A 3 m open cable tray needs a crosswise member, repeated about every 100 mm, that forms its floor and both walls and leaves 200 mm clear for cables. Ten straight 4 mm wires run lengthwise outside it and are joined to it. Measured from the centre line and the tray's underside, their centres are at ±25 and ±75 mm, 2 mm up; and at ±105.8 mm, 34, 52 and 56.5 mm up. The two upper wires on each side must stay trapped if a joint fails.

Each member takes 32 N of cable, and racking of the wall bends its uprights lengthwise with an estimated 2.3 N·m. Hands and cables pass over the top edges, so no cut end may face them. Stay within 260 mm width and 75 mm height. The tray lives in damp plant rooms for twenty years. We need 3.1 million a year.

Bending of the uprights sets the wire size. 2.3 N·m gives 366 MPa in 4 mm wire and 257 MPa in 4.5 mm, so I take 4.5 mm S355 with its 355 MPa yield. One 358.9 mm length makes the whole member, a U with 4.75 mm inside its corners.

Each leg rises inside the two upper wires and hooks outward over them. The crown turns 210 degrees, and a 10 mm tail closes below the pair, ending 0.6 mm from the leg. That traps the wires and points the cut end down and in towards the wall. A 3 mm inside radius stretches the skin 43%, my limit for curling this wire cold. The result is 230 mm wide, and its top stands 64 mm above the tray's underside.

At these volumes I resistance-weld the wire while it is straight, then curl and fold it. Each of the ten crossings leaves a seat 0.7 mm deep with a 4.4 mm collar of flash. Hot-dip zinc follows forming, so the cut ends are coated too.

The model, in build123d:

```python
"""Cross wire. The cross wire as welded, hooked and folded."""

from math import copysign
from build123d import *

LINE_WIRE = 4
CROSS_WIRE = 4.5  # the legs carry the walls' shear: a size up, since the stock is S355 and not hard-drawn wire
WIDTH = 200  # clear between the legs
HEIGHT = 64  # underside to the top of the hooks
FLOOR_PITCH = 50
FLOOR_COUNT = 4
WALL_Z = 34
CORNER_R = 7  # on the centre line
HOOK_R = 5.25  # on the centre line, R3 inside: the tightest cold curl that this wire bears
TAIL_ANGLE = 30  # closed under the edge wires
TAIL = 10
EDGE_GAP = 0.5  # pickle drains and zinc runs between the paired edge wires
SET_DOWN = 0.7  # the wires sink into each other at each weld
FLASH = 4.4  # across the collar of metal that each weld squeezes out
EDGE_PITCH = LINE_WIRE + EDGE_GAP
TOUCHING = (LINE_WIRE + CROSS_WIRE) / 2  # between the axes of two wires that touch
CROSSING = TOUCHING - SET_DOWN  # and of two that are welded
FLOOR_Z = LINE_WIRE / 2
BASE_Z = FLOOR_Z + CROSSING
LEG_X = (WIDTH + CROSS_WIRE) / 2
SIDE_X = LEG_X + CROSSING
UPPER_EDGE_Z = HEIGHT - CROSS_WIRE / 2 - HOOK_R
LOWER_EDGE_Z = UPPER_EDGE_Z - EDGE_PITCH
CROWN_X = LEG_X + HOOK_R
FLOOR_PLACES = [((i - (FLOOR_COUNT - 1) / 2) * FLOOR_PITCH, FLOOR_Z) for i in range(FLOOR_COUNT)]
SIDE_PLACES = [(x, z) for x in (-SIDE_X, SIDE_X) for z in (WALL_Z, UPPER_EDGE_Z, LOWER_EDGE_Z)]
LINE_PLACES = FLOOR_PLACES + SIDE_PLACES
WELD_PLACES = [(x, 0, z + CROSSING / 2) for x, z in FLOOR_PLACES] + [(x - copysign(CROSSING / 2, x), 0, z) for x, z in SIDE_PLACES]


def cross_wire_path():
    """A U whose legs hook outward: the crown turns over the edge wires, and the tail shuts them in."""
    with BuildLine(Plane.XZ) as path:
        FilletPolyline((-LEG_X, UPPER_EDGE_Z), (-LEG_X, BASE_Z), (LEG_X, BASE_Z), (LEG_X, UPPER_EDGE_Z), radius=CORNER_R)
        crown = CenterArc((CROWN_X, UPPER_EDGE_Z), HOOK_R, 180, -180 - TAIL_ANGLE)
        tail = Line(crown @ 1, crown @ 1 + (crown % 1) * TAIL)
        mirror([crown, tail], about=Plane.YZ)
    return path.wire()


path = cross_wire_path()
with BuildPart() as wire:
    with BuildSketch(Plane(path @ 0, z_dir=path % 0)):
        Circle(CROSS_WIRE / 2)
    sweep(path=path)
    # The flash and seats that welding forges; the cross wire takes the whole set-down
    with Locations(WELD_PLACES):
        Sphere(FLASH / 2)
    with BuildSketch(Plane.XZ):
        with Locations(LINE_PLACES):
            Circle(LINE_WIRE / 2)
    extrude(amount=CROSS_WIRE, both=True, mode=Mode.SUBTRACT)

result = wire.part
```
